The main bearing of a robot joint is a crossed roller bearing whose outer ring is split in two halves. Your part presses the halves together and holds the ring in its housing.

Datum: the joint axis and the outer ring's front face. The ring is 120 mm outside and 99.5 inside; it may be pressed on its outer 6 mm. It stands 0.05 to 0.15 mm above the housing. The housing is 138 mm across at that face, with sixteen M4 threads on a 129 circle, the first on the x axis, 11.5 mm deep.

An output disc, 103 mm across, turns inside your part. The next link turns in front, its floor 11 mm from the datum, and screw heads (4 mm high) must clear it. A rubber seal is slid over the outside at assembly. The bearing takes up to 695 N m of tilt. Greased surroundings, 400 a year.

The ring has to press evenly between its screws while the bearing tries to tilt out. Steel is three times as stiff as aluminium at the same thickness, so it is turned from C45 and drilled.

Thickness is limited in front: 6 mm plus 4 mm heads leaves 1 mm to the turning link. The bore of 108 covers exactly the 6 mm of bearing ring that may be pressed, and leaves 2.5 mm round the output disc. The outside is 138, level with the housing, and the edges of bore and outside are chamfered by 0.3 so that they don't cut the seal.

Tilt loads the worst screw with 4 × 695 / (16 × 0.129) = 1.35 kN, which an M4 of class 12.9 holds easily. M4 × 16 screws reach 10 mm into the housing. The back is flat: because the bearing stands proud, the ring bears on it before it can touch the housing.

CAD program (CadQuery, mm):

```python
"""Large outer clamp. Its back lies at z = 71, on the front face of the bearing's outer ring, and its front looks up."""

import cadquery as cq

CLEAR = {2: 2.4, 2.5: 2.9, 3: 3.4, 4: 4.5, 5: 5.5, 6: 6.6, 8: 9}
CLAMP_BOLTS, ROLLER_LAND = 16, 6  # a clamped roller bearing: screws of its outer clamp, and height of its shoulders

# Sizes of the large joint drive. z = 0 lies between motor housing and reducer, and the output looks up.
spline_d = 135
roller, roller_z, outer_t = (80, 120), 55, 16
clamp_t, clamp_pcd = 6, 129
clamp_screw = (4, 16)

od = spline_d + 5
flange_t = roller_z + outer_t
d = clamp_screw[0]

# It presses the roller bearing's split outer ring shut; the joint's seal passes over it.
ring = (
    cq.Workplane("XY", origin=(0, 0, flange_t))
    .circle((od - 2) / 2)
    .circle(roller[1] / 2 - ROLLER_LAND)
    .extrude(clamp_t)
    .edges("%CIRCLE")
    .chamfer(0.3)
)

holes = (
    cq.Workplane("XY", origin=(0, 0, flange_t - 1))
    .polarArray(clamp_pcd / 2, 0, 360, CLAMP_BOLTS)
    .circle(CLEAR[d] / 2)
    .extrude(clamp_t + 2)
)

result = ring.cut(holes)
```
